A soft conductive tip that taps a phone's screen has to be fixed to the end of a solenoid's push rod. The rod has an M3 thread and stands 6 mm out of the solenoid's frame; a thin lock nut takes the first 1.5 mm. The tip is a silicone cap, 7 mm across, with a blind bore 4.8 mm wide and 3 mm deep. It presses with up to 7 N and is pulled up again at every tap, thousands of times. It must not work loose, yet a worn tip should pull off by hand. The screen only responds if the tip is grounded through the rod. One is needed a year, for indoor use.

Grounding calls for metal, and brass turns and threads easily at this size. The lock nut leaves 4.5 mm of rod, so the ferrule is 4.5 mm long, with M3 right through to use all of it.

The upper 1.5 mm is a flange 7 mm across, the same as the tip, so the silicone bears on a full shoulder when it presses. The lower 3 mm fill the tip's bore: a 5 mm neck, then a barb of 5.6 mm. The barb stretches the 4.8 mm bore by 0.8 mm, which holds the tip at each return and still lets it be pulled off. Its end tapers to 4.6 mm, so the tip starts on easily and 0.8 mm of wall stays round the thread. The whole part comes off the bar in one turning set-up.

The part in FreeCAD (millimetres):

```python
"""Tip ferrule."""

import FreeCAD as App
import Part
from FreeCAD import Vector

M3 = 3
FERRULE_D, FERRULE_L, FERRULE_NECK_D, FERRULE_NECK_L = 7, 4.5, 5, 3
BARB_D, BARB_NOSE_D, BARB_L, BARB_LAND = 5.6, 4.6, 1.5, 0.3

flange_l = FERRULE_L - FERRULE_NECK_L
neck_l = FERRULE_L - BARB_L

flange = Part.makeCylinder(FERRULE_D / 2, flange_l, Vector(0, 0, -flange_l))
neck = Part.makeCylinder(FERRULE_NECK_D / 2, neck_l, Vector(0, 0, -neck_l))
land = Part.makeCylinder(BARB_D / 2, BARB_LAND, Vector(0, 0, -neck_l - BARB_LAND))
nose = Part.makeCone(BARB_NOSE_D / 2, BARB_D / 2, BARB_L - BARB_LAND, Vector(0, 0, -FERRULE_L))
hole = Part.makeCylinder(M3 / 2, FERRULE_L + 2, Vector(0, 0, -FERRULE_L - 1))

ferrule = flange.multiFuse([neck, land, nose]).cut(hole).removeSplitter()

result = ferrule
Part.show(result)
```
